Between a rover's suspension and its swinging two-wheel bogie sits a bracket. On the inner side it holds two level bars of 30 mm slotted profile, whose centre lines lie 55 mm above and below the datum; they slide in from the side and accept M6 hammer nuts. Suspension lugs occupy the bars' inner faces from 40 mm either side of the middle. On the outer side, 19 mm from the datum, a 76 mm pivot flange seats 14 mm below it, with a boss 41 mm across reaching 44 mm inward and four M5 screws at ±24 mm across and ±14 mm up. A skidding wheel, whose load acts 75 mm outside the flange's seat, tips the flange with about 90 Nm. It works in mud and rain; four are needed a year.

The tipping load decides the depth. The boss sits in a bore through the whole 39 mm of the block, with 0.2 mm of play, so the flange's screws can take the 90 Nm first. As the flange heels on its edge, the two far screws pull with 90,000 / (2 × (52 + 24²/52)) = 713 N each, which is 3.8 MPa of shear around an insert 6 mm across and 10 mm long. If they yield, the boss bears in the bore and presses its ends with 6 × 90,000 / (41 × 39²) = 8.7 MPa. Printed PETG carries both, and one print joins both bars to the pivot.

The block is 76 mm wide, which keeps it clear of the lugs, and 150 mm high, with 5 mm beyond each bar. The sockets are 30.4 mm square with chamfered mouths, so the bars slide in. About 5 mm is left between the pivot bore and the lower socket.

One M6 screw holds each bar through the 5 mm back wall. Its hole is wide enough for a flanged steel sleeve that stands on the bar, so the plastic doesn't creep under the preload. Four 6 mm holes, 12 mm deep, take threaded inserts for the flange. Above the pivot, a pocket saves material and leaves an 8 mm front skin and 8 mm sides. The upper bar's level pull, 90,000 / 110 = 820 N, acts 41 mm above the pocket's floor and bends them with 34 Nm, or about 6 MPa, which they carry. It prints on its back.

CAD program (CadQuery, mm):

```python
"""Bogie carrier. Holds the two carrier bars; the origin lies midway between them, and -y is outward."""

import cadquery as cq

BAR = 30
HALF = BAR / 2
WALL = 5  # under the head of a slot nut screw
SLEEVE_PLAY = 0.4  # of a printed socket on the profile
LIMITERS, LIMITER_FLANGE = {(5, 8): (5.3, 7, 11, 1.5), (6, 5): (6.4, 13, 17, 4.7), (6, 10): (6.4, 8, 14, 2.2), (6, 18): (6.4, 13, 17, 15), (8, 10): (8.4, 10.5, 17, 3.5)}, 1
LEAD_IN = 0.5
POST_L = 80
RAIL_PITCH = POST_L + BAR
LINK_X = RAIL_PITCH / 2
PIVOT_DROP = 14
CARRIER_HALF = 38
CARRIER_FRONT = 19
FLANGE_BOSS = 41
FLANGE_SCREWS = (24, 14)
WEST = (-1, 0, 0)
NORTH = (0, 1, 0)


def mouth(plane, width, height):
    """The lead-in of a square pocket that runs along the plane's z."""
    return (
        cq.Workplane(plane)
        .rect(width + 2 * LEAD_IN, height + 2 * LEAD_IN)
        .extrude(2 * LEAD_IN, taper=45)
    )


top, pivot = LINK_X + HALF + WALL, (0, -CARRIER_FRONT, -PIVOT_DROP)
carrier = (
    cq.Workplane("XZ", origin=(0, HALF + WALL, 0))
    .rect(2 * CARRIER_HALF, 2 * top)
    .extrude(HALF + WALL + CARRIER_FRONT)
    .edges("|Y")
    .fillet(3)
)

# Sockets for the bars
socket = BAR + SLEEVE_PLAY
for z in (-LINK_X, LINK_X):
    carrier = carrier.cut(
        cq.Workplane("XY").box(2 * LINK_X, socket, socket).translate((0, -SLEEVE_PLAY / 2, z))
    )
    rim = cq.Plane(origin=(CARRIER_HALF, -SLEEVE_PLAY / 2, z), xDir=NORTH, normal=WEST)
    carrier = carrier.cut(mouth(rim, socket, socket))

# Holes for flanged limiters that end at the far face
_, outside, flange, _ = LIMITERS[6, 5]
carrier = (
    carrier.copyWorkplane(cq.Workplane("ZX", origin=(0, HALF + WALL, 0)))
    .pushPoints([(-LINK_X, 0), (LINK_X, 0)])
    .cboreHole(outside + 0.1, flange + 0.5, LIMITER_FLANGE, depth=WALL)
)

# Pivot bore with its lead-in
carrier = (
    carrier.copyWorkplane(cq.Workplane("XZ", origin=pivot))
    .hole(FLANGE_BOSS + 0.2, 2 * BAR)
    .faces("<Y")
    .edges(cq.selectors.RadiusNthSelector(-1))
    .chamfer(LEAD_IN)
)

# Pocket in the back
carrier = carrier.cut(
    cq.Workplane("XY")
    .box(
        2 * (CARRIER_HALF - 8),
        HALF + WALL + CARRIER_FRONT - 8,
        LINK_X - HALF - 6 - 14,
        centered=(True, False, False),
    )
    .translate((0, 8 - CARRIER_FRONT, 14))
)

# Flange screws
carrier = (
    carrier.copyWorkplane(cq.Workplane("XZ", origin=pivot))
    .rect(2 * FLANGE_SCREWS[0], 2 * FLANGE_SCREWS[1], forConstruction=True)
    .vertices()
    .hole(6, 12)
)

result = carrier
```
